Ten Peltier modules cool a laser's water through one flat plate, five on each face. This part is the plate's body; an aluminium lid of the same outline closes it. Lengths are mm from its centre.

- Modules: 40 × 40, at 47 pitch along the middle. Their two seats are 12 apart, of which the lid takes 1.8. Springs press them with 12 × 840 N / 8,000 mm² = 1.26 MPa.
- Inner fin: aluminium, 38.3 wide, 236 long and 8 high. It must touch body and lid.
- Water ports: 9 mm holes in the lid at ±139.
- Room: M4 clamp bolts pass 30 either side of the middle; ends within ±149.5.

The coolant is distilled water, plain or with 20% glycol, at 5 to 45 °C, tested at 1.5 bar. The laser has aluminium passages, so no copper or brass may touch it. Quantity: 2,000 a year.

Copper is barred and the lid and fin are aluminium, so the body is aluminium too: 6061-T6, sawn from bar and milled. Lid and fin are brazed on in vacuum, which leaves no flux in the water. The heat softens the alloy, so the plate is aged again and its module seats are then skimmed flat.

The channel is 8 mm deep, the fin's height, so the fin props the lid against the clamp. In a 10.2 mm body that leaves a 2.2 mm floor. Where the fin ends, 1.5 bar on the 40 mm span gives 0.15 × 40² / (2 × 2.2²) = 25 MPa.

The channel runs to ±144 mm, just past the port holes at 143.5 mm. Beyond the fin, 26 mm stays open at each end, where water spreads across the width. A 5 mm land all round takes the braze. With it the body measures 50 × 298 mm, 3 mm clear of the bolts.

The model, in build123d:

```python
"""Cold plate. Centred in x and y, with its length along y; z = 0 is the floor's outer face, and the channel opens upward."""

from build123d import *

ON = (Align.CENTER, Align.CENTER, Align.MIN)
CUT = Mode.SUBTRACT
PLATE_W = 50
PLATE_L = 298
PLATE_T = 12
LID_T = 1.8
CHANNEL_W, CHANNEL_L, CHANNEL_H, CHANNEL_R = 40, 288, 8, 7


def slab(w, h, r, thickness):
    with BuildPart() as part:
        with BuildSketch():
            RectangleRounded(w, h, r)
        extrude(amount=thickness)
    return part.part


with BuildPart() as part:
    Box(PLATE_W, PLATE_L, PLATE_T - LID_T, align=ON)
    add(Pos(0, 0, PLATE_T - LID_T) * slab(CHANNEL_W, CHANNEL_L, CHANNEL_R, -CHANNEL_H), mode=CUT)

result = part.part
```
